On a tape recorder's 3 mm motor shaft, this part drives a free-running pulley through a wrap spring and also drives a timer's belt. Call the end face of the free pulley's 10 mm clutch drum zero, with the motor at plus: the spring (9.9 mm inside, 5.4 mm long) is centred there, the pulley's lower bearing ring (3 mm bore, 4.3 mm outside) must be held at +4 mm inside a 5.8 mm bore, a 3 mm wide belt runs at -9.5 mm to a 20 mm pulley that turns 3.33 times slower, and the shaft ends at -12 mm. Torque peaks at 3 mN m at 5,000 rpm; two are built yearly.

Everything here sits on one shaft, so I turn one piece of stainless 303 with its bore reamed in the same chucking. All diameters then run true at 5,000 rpm.

Working down from the motor, a 4.2 mm nose reaches up through the free pulley's bore and holds the bearing by its inner ring only. Next comes a 10 mm drum, equal to the one it faces and 0.1 mm away from it, so the spring bridges both and is slightly tight on each. At 3 mN m the spring passes 0.6 N at the drum's surface.

A 13 mm collar follows. It gives an M2 set screw enough thread, and it stops the spring from wandering down. Last is a plain 6 mm land, 5 mm long, for the timer's belt: 20 / 6 is the required 3.33. The bore is 3.02 mm, a sliding fit that the set screw then fixes.

The part in build123d (millimetres):

```python
"""Clutch pulley. The motor's clutch drum, and the pulley for the timer's belt. Its nose holds the free (playback) pulley's bearings.
The motor is at plus z, and the end face of the free pulley's drum, the brief's zero, is at z = -37."""

from build123d import *

CLUTCH_PULLEY_D = 6
PLAYBACK_BELT_Z = -31
TIMER_BELT_Z = -46.5
CLUTCH_D = 10
UNDER = (Align.CENTER, Align.CENTER, Align.MAX)


def facing(point, normal):
    """A place on a face that looks along normal."""
    return Plane(origin=point, z_dir=normal).location


def half_section(*points):
    """The sketch of a turned piece through (diameter, z) or (diameter, z, chamfer)."""
    with BuildSketch(Plane.XZ) as sketch:
        Polygon(*[(p[0] / 2, p[1]) for p in points], align=None)
        for d, z, *size in points:
            if size:
                chamfer(sketch.vertices().sort_by_distance((d / 2, z, 0))[0], size[0])
    return sketch.sketch


def holes(places, d, depth, mode=Mode.SUBTRACT):
    """Round holes that go into the face at each place."""
    with Locations(*places):
        Cylinder(d / 2, depth, align=UNDER, mode=mode)


PLAYBACK_CLUTCH_Z, PULLEY_SCREW_Z, COLLAR_D = -37, -42, 13
PULLEY_BEARING_Z = PLAYBACK_BELT_Z - 2

top, low, nose = PLAYBACK_CLUTCH_Z - 0.1, TIMER_BELT_Z - 2.5, PULLEY_BEARING_Z
with BuildPart() as pulley:
    revolve(half_section((3.02, low), (CLUTCH_PULLEY_D, low, 0.3), (CLUTCH_PULLEY_D, PULLEY_SCREW_Z - 2), (COLLAR_D, PULLEY_SCREW_Z - 2),
                         (COLLAR_D, PULLEY_SCREW_Z + 2), (CLUTCH_D, PULLEY_SCREW_Z + 2), (CLUTCH_D, top), (4.2, top), (4.2, nose),
                         (3.02, nose)), Axis.Z)
    holes([facing((COLLAR_D / 2, 0, PULLEY_SCREW_Z), (1, 0, 0))], 2, COLLAR_D / 2)

result = pulley.part
```
